A robot's emergency stop button sits on top of its carrying handle, and I need the riser that goes between the two. The handle's top is flat over 27 × 62 mm. It has a round pocket 21 mm across and 4.2 mm deep in the middle, and two 3.4 mm holes at 14.5 mm from the centre along the length. The button's leads leave the pocket through a groove in the handle's rear face, so the riser needs no opening for them.

Above the riser comes a 4 mm panel with M3 threads on the same two centres; M3 × 20 screws come up through 6 mm of handle. The button's body is 16 mm across. With its tabs it reaches 17 mm below the panel's top, and a nut 19 mm across flats, 22 mm over corners, sits under the panel. Allow for a 300 N slap on the button. Two robots a year, used indoors.

Height comes from the button. It needs 17 mm below the panel's top; the panel gives 4 and the riser 10, so the tabs dip 3 mm into the 4.2 mm pocket without touching its floor.

The load is pure compression on about 425 mm², so 300 N makes 0.7 MPa. Plastic does that easily, and for two a year a print needs no tooling. I choose PETG, printed solid and standing as it sits, so the slap presses the layers together.

The plan is a round-ended block, 38 × 26 mm, inside the handle's flat. Its 22.5 mm bore just clears the nut's corners. Two 3.4 mm holes pass the screws, with 1.5 mm of wall to the bore.

CAD program (build123d, mm):

```python
"""Stop mount."""

from build123d import *

CLEAR_M3 = 3.4
MOUNT_W = 26
MOUNT_L = 38
MOUNT_H = 10
MOUNT_ROOM, MOUNT_SCREW_Y = 22.5, 14.5
MOUNT_SCREWS = [(0, -MOUNT_SCREW_Y), (0, MOUNT_SCREW_Y)]


def mount_outline(bore):
    with BuildSketch() as outline:
        SlotOverall(MOUNT_L, MOUNT_W, rotation=90)
        Circle(bore / 2, mode=Mode.SUBTRACT)
    return outline.sketch


with BuildPart() as mount:
    extrude(mount_outline(MOUNT_ROOM), MOUNT_H)
    with Locations(*MOUNT_SCREWS):
        Hole(CLEAR_M3 / 2)

result = mount.part
```
